- Where an XY table's cables end: the cabinet's leads plug in here, at the rear.
- Datum: bench top z = 0; y = 0 is the end plane of two M4 standoffs on the table's base, at x = ±65, z = 31; y points to the rear.
- Six round panel sockets, thread 16 mm, flange 19 mm, reaching 12 mm behind the panel.
- A cable chain's fixed end stands low on the left, with M3 ears at x = -115, y = 15 and 59. A sensor distributor stands on the right, with ears at x = 115 and the same y.
- Two M4 earthing points inside.
- Cables arrive ready-made with their sockets on, so they must be laid in, not threaded through. A separate lid closes the top and ends.
- Parts of the moving axis pass over at z = 81.
- Plugging and unplugging by hand; dust. 200 a year.

Ready-made cables decide the form: a channel open at the top and both ends, so they drop in with their sockets attached. It is 1.52 mm DC01 sheet, laser-cut, given three bends and zinc plated.

The channel is 170 mm long, 80 mm deep and 48 mm high, well under the passing parts. Six 16.2 mm holes in the rear wall stand 26 mm apart, which leaves 7 mm between the socket flanges. The front wall screws to the standoffs. Those screws lie behind the two outer socket holes, so a driver reaches them straight through before the sockets go in.

The floor runs on as a 38 mm tab at each end, one for the chain and one for the distributor, each with two clinched M3 studs. Chain, distributor and sockets thus share one piece. The rear wall's top edge folds inward by 16 mm to stiffen it and to take the lid's clinched nuts. Two M4 studs in the floor take the earth wires.

CAD program (build123d, mm):

```python
"""Connector box. A channel: y = 0 lies on two standoffs, the far wall takes the sockets, and the floor has a tab at each end."""

from build123d import *

MODULE_W = 150
SIDE = MODULE_W / 2
CLEAR = {3: 3.4, 4: 4.5, 5: 5.5, 6: 6.6}
SLOT_Z = 31
DUCT_W = 20
DUCT_T = 2
SHEET, BEND_R, SHEET_R = 1.52, 1.5, 2  # 16 gauge steel
OUTER_R = BEND_R + SHEET
EARTH_STUD_X = 52
EARTH_STUD_Y = 56
EARTH_STUD = 4
CHAIN_X = -180
CHAIN_Y = 130
EAR_X = 15
EAR_Y = 22
BOX_X, BOX_L, BOX_W, BOX_H, BOX_LIP, BOX_TAB, BOX_TAB_W = -50, 170, 80, 48, 16, 38, 56
SOCKET_Z = 28
SOCKET_PITCH = 26
SOCKET_HOLE = 16.2
HOOD_HOLES = 104
HOOD_HOLE_IN = 10
CLINCH_HOLE = 4.2
STUD_HOLE = 3
STANDOFF_L = DUCT_W - DUCT_T
BOX_Y = SIDE + STANDOFF_L
HIGH = (Align.CENTER, Align.CENTER, Align.MAX)


def grid(dx, dy, nx=2, ny=2, x0=0, y0=0):
    return [(x0 + (i - (nx - 1) / 2) * dx, y0 + (j - (ny - 1) / 2) * dy) for j in range(ny) for i in range(nx)]


SOCKETS = [x for x, _ in grid(SOCKET_PITCH, 0, 6, 1)]  # Y switches, Y encoder, Y motor, X motor, X encoder, X switches
BOX_SCREWS = [SOCKETS[0], SOCKETS[-1]]  # driven through the outer socket holes
HOOD_SCREWS = grid(HOOD_HOLES, 0, ny=1, y0=BOX_W - HOOD_HOLE_IN)
TAB_X = BOX_X - CHAIN_X - EAR_X  # the chain stands on one tab of the box, the X distributor on the other
BOX_STUDS = [p for s in (-1, 1) for p in grid(0, 2 * EAR_Y, 1, x0=s * TAB_X, y0=CHAIN_Y - BOX_Y)]
EARTH_STUDS = grid(2 * EARTH_STUD_X, 0, ny=1, y0=EARTH_STUD_Y)


def outline(points):
    """A sketch through corners (x, y) or (x, y, radius)."""
    corners = [p[:2] for p in points]
    clockwise = sum(a[0] * b[1] - a[1] * b[0] for a, b in zip(corners, corners[1:] + corners[:1])) < 0
    with BuildSketch() as shape:
        Polygon(*(corners[::-1] if clockwise else corners), align=None)
        for x, y, r in (p for p in points if len(p) == 3):
            fillet(shape.vertices().sort_by_distance((x, y, 0))[0], r)
    return shape.sketch


def sunk(d, depth):
    """A flat-bottomed hole at each active location."""
    Cylinder(d / 2, depth, align=HIGH, mode=Mode.SUBTRACT)


def up(points, z):
    return [Location((x, y, z)) for x, y in points]


def across(x, y, z, way=1):
    """A piece's z along +y or -y, and its y up."""
    return Plane((x, y, z), x_dir=(-way, 0, 0), z_dir=(0, way, 0)).location


t, w, h = SHEET, BOX_W, BOX_H
with BuildPart() as box:
    with BuildSketch(Plane.YZ):
        add(outline([(0, h), (0, 0, OUTER_R), (w, 0, OUTER_R), (w, h, OUTER_R), (w - BOX_LIP, h), (w - BOX_LIP, h - t),
                     (w - t, h - t, BEND_R), (w - t, t, BEND_R), (t, t, BEND_R), (t, h)]))
    extrude(amount=BOX_L / 2, both=True)
    with BuildSketch():
        with Locations((0, CHAIN_Y - BOX_Y)):
            RectangleRounded(BOX_L + 2 * BOX_TAB, BOX_TAB_W, SHEET_R)
    extrude(amount=t)
    with Locations(*[across(x, w, SOCKET_Z) for x in SOCKETS]):
        sunk(SOCKET_HOLE, t)
    with Locations(*[across(x, t, SLOT_Z) for x in BOX_SCREWS]):
        sunk(CLEAR[4], t)
    with Locations(*up(EARTH_STUDS, t)):
        sunk(EARTH_STUD, t)
    with Locations(*up(HOOD_SCREWS, h)):
        sunk(CLINCH_HOLE, t)
    with Locations(*up(BOX_STUDS, t)):
        sunk(STUD_HOLE, t)

result = box.part
```
